A floor robot's bumper must be pushed forward by a spring and must report when it is pressed in. One pivoting part does both on the right side. Datum: robot's centre on the floor; y is negative toward the nose, z up.

- Pivot: an upright 6 mm spigot at (-17, -130), from a shoulder at z = 37 to z = 41.3, capped by a 9 mm screw head.
- Bumper: an upright round post, 7.5 mm across at this height, at (-66.3, -124.8). It moves 4 mm toward +y.
- Spring: its fixed end is at (-36, -107), z = 44. It pulls with 2 N at rest and 2.5 N at full travel. The bumper should feel about 1 N. A drop must not unhook it.
- Light barrier: beam along y at x = -18, in a 5 mm slot centred at y = -95, z = 44 to 51. It must open by half travel.
- A circuit board lies above, at z = 54.
- No lubrication; dusty. 100,000 a year.

The lever arms settle the force. The spring's peg stands 23 mm from the pivot and the bumper's push acts at 50 mm, so 2 N at the spring becomes 2 x 23 / 50 = 0.92 N at the bumper.

The flag stands 35 mm from the pivot. Its blade is 2.7 mm wide at the foot and reaches about 0.8 mm past the beam halfway up the slot, so with no play in the eye the beam would open after 0.8 x 50 / 35 = 1.1 mm of bumper travel. But the spring draws the arm toward its fixed end by the eye's 0.15 mm of play, and the 0.3 mm of room under the screw head lets it lean 2 degrees that way, which carries the blade another 0.2 mm over the beam. The beam then opens after 1.15 x 50 / 35 = 1.6 mm, 0.4 mm before half travel. That is why the blade's edge on that side stands at x = -18.9 at the foot: 0.5 mm further out, at x = -19.4, it would open the beam only after 1.65 x 50 / 35 = 2.4 mm, 0.4 mm past half travel.

Acetal slides dry on the spigot and on the bumper's post. The eye has 0.15 mm of play all round and is 4 mm high under a 4.3 mm gap, so the screw can't clamp it.

Both limbs are 4 x 4 mm. At 1.2 N on the tip the longer one sees about 5 MPa.

The 3 mm spring peg rises to z = 52, 8 mm above the hook, so that a jolt doesn't throw the hook off. Peg and blade both point up from a flat underside, and the arm is moulded without slides.

CAD program (OpenSCAD, mm):

```openscad
// Right bumper arm.

$fn = 96;

THIN = 1.5;
DRAFT = 1;
RIB = 0.6;  // draft of ribs, bosses and bores
SKIRT = 21;
BUMPER_SCREW_R = 141.3;
BUMPER_SCREW_ANGLE = 28;
BUMPER_WELL = 7.8;
SPIGOT = 6;
FEELER_PIVOT = [17, -130];
FEELER_Z = 37;
FEELER_H = 4;
FEELER_PEG = [18, -107];
FLAG = [18, -95];
PEG = 3;
FEELER_SPRING_Z = 44;
FEELER_PEG_OVER = 8;  // the arm's peg stands this far above the spring's hook, so that a drop can't throw it off
BOARD_Z = 54;
eps = 0.01;

function polar(r, angle, centre = [0, 0]) = centre + r * [cos(angle), sin(angle)];

function lean(height, draft = DRAFT) = height * tan(draft);

BUMPER_SCREW = polar(BUMPER_SCREW_R, BUMPER_SCREW_ANGLE - 90);

// A round of diameter d at z0 that narrows toward z1.
module post(d, z0, z1, draft = DRAFT) {
    translate([0, 0, z0])
        cylinder(h = z1 - z0, r1 = d / 2, r2 = d / 2 - lean(z1 - z0, draft));
}

// A hole from its mouth at z0 to z1.
module bore(d, z0, z1, draft) {
    post(d + 2 * lean(eps, draft), z0 - eps, z1 + eps, draft);
}

// A bar with round ends of radius r, from one point to another.
module bar(from, to, r, z0, z1) {
    hull()
        for (p = [from, to])
            translate(p) post(2 * r, z0, z1);
}

// A w by l block that narrows by the draft as it rises.
module oblong(w, l, z0, z1) {
    inset = 2 * lean(z1 - z0);
    translate([0, 0, z0])
        linear_extrude(height = z1 - z0, scale = [(w - inset) / w, (l - inset) / l])
            square([w, l], center = true);
}

// Its tip bears on a screw well of the bumper, and its flag stands in a light barrier.
module left_bumper_arm() {
    top = FEELER_Z + FEELER_H;
    tip = 2;
    well = BUMPER_WELL / 2 - lean(FEELER_Z - SKIRT, RIB);

    difference() {
        union() {
            bar(FEELER_PIVOT, polar(well + tip, 100, BUMPER_SCREW), tip, FEELER_Z, top);
            bar(FEELER_PIVOT, FLAG, tip, FEELER_Z, top);
            translate(FEELER_PIVOT) post(SPIGOT + 4, FEELER_Z, top);
        }
        translate(FEELER_PIVOT) bore(SPIGOT + 0.3, FEELER_Z, top, RIB);
    }
    translate(FEELER_PEG) post(PEG, top, FEELER_SPRING_Z + FEELER_PEG_OVER);
    // opens the beam before half travel, though the spring takes up the eye's play
    translate(FLAG - [0.45, 0.2]) oblong(2.7, THIN, top, BOARD_Z - 4);
}

mirror([1, 0, 0]) left_bumper_arm();
```
